The battery box of a snow-clearing robot, 651 by 154 mm outside and 227 high, needs a lid that stays flat while a foam bar on the cells pushes up along its middle with about 500 N. Its end walls have M5 threads 30 mm to either side of the centreline and 215 mm above the box's bottom, and a 3 mm foam sheet on the rim is to be pressed to 2 mm. On top sit a battery manager, with M4 fixings 182 mm apart along the lid and 70 across, and a fuse holder, 112 by 40, centred 135 mm either side of the middle; cables leave through three 16 mm grommets, 50.5 mm ahead of the centreline, at mid-length and 285 mm to each side. Forty a year.

The foam's push decides the shape. A flat 2 mm sheet, held only at its ends 650 mm apart, would bow and let the cells lift. I fold 40 mm flanges down along both sides, which makes the lid a shallow channel. Along its length it then bends by only about 0.15 mm under 500 N. Across the 160 mm between the flanges the sheet itself bulges by about 0.45 mm more, so the middle rises by some 0.6 mm, which the foam bar can follow. S235 is stiff for its thickness and folds cleanly.

The ends have shorter flanges, 26 mm deep, that lie against the box's end walls and take four M5 screws from the side. Their height fixes the foam sheet's squeeze. No fixing screw goes down through the top toward the cells' poles. Along the sides the lid leaves 2 mm of play, and at each end 1 mm: its end flanges stand 653 mm apart, on a box 651 mm long. At exactly the box's length it wouldn't go on. The cells are pressed together with some 3 kN, which bows each end wall out by about 0.4 mm, and the four coats of paint between lid and box take 0.3 mm; of the 2 mm, that leaves 0.9 mm for folding and welding. The screws then draw flanges and end walls together.

Eight 4 mm holes take pressed-in studs for manager and fuse holder, which can then be changed without opening the battery. Three 16 mm holes take the grommets.

The model, in CadQuery:

```python
"""Battery lid. Its long flanges keep it flat against the hold-down pad."""

import cadquery as cq

BOTH = (1, -1)
CLEAR = {4: 4.5, 5: 5.5, 6: 6.6, 8: 9, 10: 11, 12: 13.5, 14: 15.5}  # ISO 273 clearance holes
SKIN = 2
CELLS = 16
CELL_T = 37
CELL_W = 130
CELL_H = 195
POLE_Y = 33.5
LINER = 10
MAT_T = 2
HEADROOM = 20
LUG_REACH = 17
SEPARATOR_T = 1
LINER_SQUEEZE = 3
PRESSURE_T = 5
PRESSURE_GAP = 6
BATTERY_END_T, LID_FLANGE, LID_PLAY = 4, 40, 1  # play at each end, for bowed end walls, paint, folding and welding
CELL_PITCH = CELL_T + SEPARATOR_T
STACK_L = CELLS * CELL_PITCH - SEPARATOR_T
PRESSURE_X = STACK_L / 2 + LINER - LINER_SQUEEZE
BATTERY_L, BATTERY_W = 2 * (PRESSURE_X + PRESSURE_T + PRESSURE_GAP), CELL_W + 2 * (LINER + SKIN)
CELL_Z = SKIN + LINER + MAT_T
BATTERY_H = CELL_Z + CELL_H + HEADROOM
EAR = 12  # mounting ears of the electric units
BMS = (90, 170, 22)
MAIN_FUSE = (60, 100, 30)

CELL_X = [(k - (CELLS - 1) / 2) * CELL_PITCH for k in range(CELLS)]
GROMMETS = [(cell_x, -POLE_Y - LUG_REACH) for cell_x in (CELL_X[0], 0, CELL_X[-1])]
BATTERY_LID_SCREWS = [(way * 30, BATTERY_H - 14) for way in BOTH]


def ear_screws(center_x, size):
    """The ear screws of a unit that lies with its length along x."""
    return [(center_x + i * (size[1] + EAR) / 2, j * (size[0] - 20) / 2) for i in BOTH for j in BOTH]


BATTERY_TOP_NUTS = ear_screws(-135, BMS) + ear_screws(135, MAIN_FUSE)


def bent(plane, half_width, bottom, top, thickness, radius):
    """The section of a sheet folded down at both sides, with that inside radius."""
    outer = radius + thickness
    inside = half_width - thickness
    return (
        cq.Workplane(plane)
        .moveTo(half_width, bottom)
        .lineTo(half_width, top - outer)
        .tangentArcPoint((-outer, outer))
        .lineTo(outer - half_width, top)
        .tangentArcPoint((-outer, -outer))
        .lineTo(-half_width, bottom)
        .lineTo(-inside, bottom)
        .lineTo(-inside, top - outer)
        .tangentArcPoint((radius, radius))
        .lineTo(half_width - outer, top - thickness)
        .tangentArcPoint((radius, -radius))
        .lineTo(inside, bottom)
        .close()
    )


x, y, top = BATTERY_L / 2 + BATTERY_END_T + LID_PLAY + SKIN, BATTERY_W / 2 + 2 * SKIN, BATTERY_H + SKIN
ends = bent("XZ", x, BATTERY_H - 24, top, SKIN, SKIN).extrude(BATTERY_W / 2 - SKIN, both=True)
sides = bent("YZ", y, top - LID_FLANGE, top, SKIN, SKIN).extrude(x - 3 * SKIN, both=True)

lid = (
    ends.union(sides)
    .copyWorkplane(cq.Workplane("YZ", origin=(x, 0, 0)))
    .pushPoints(BATTERY_LID_SCREWS)
    .hole(CLEAR[5])
    .copyWorkplane(cq.Workplane("XY", origin=(0, 0, top)))
    .pushPoints(BATTERY_TOP_NUTS)
    .hole(4)
    .copyWorkplane(cq.Workplane("XY", origin=(0, 0, top)))
    .pushPoints(GROMMETS)
    .hole(16)
)

result = lid
```
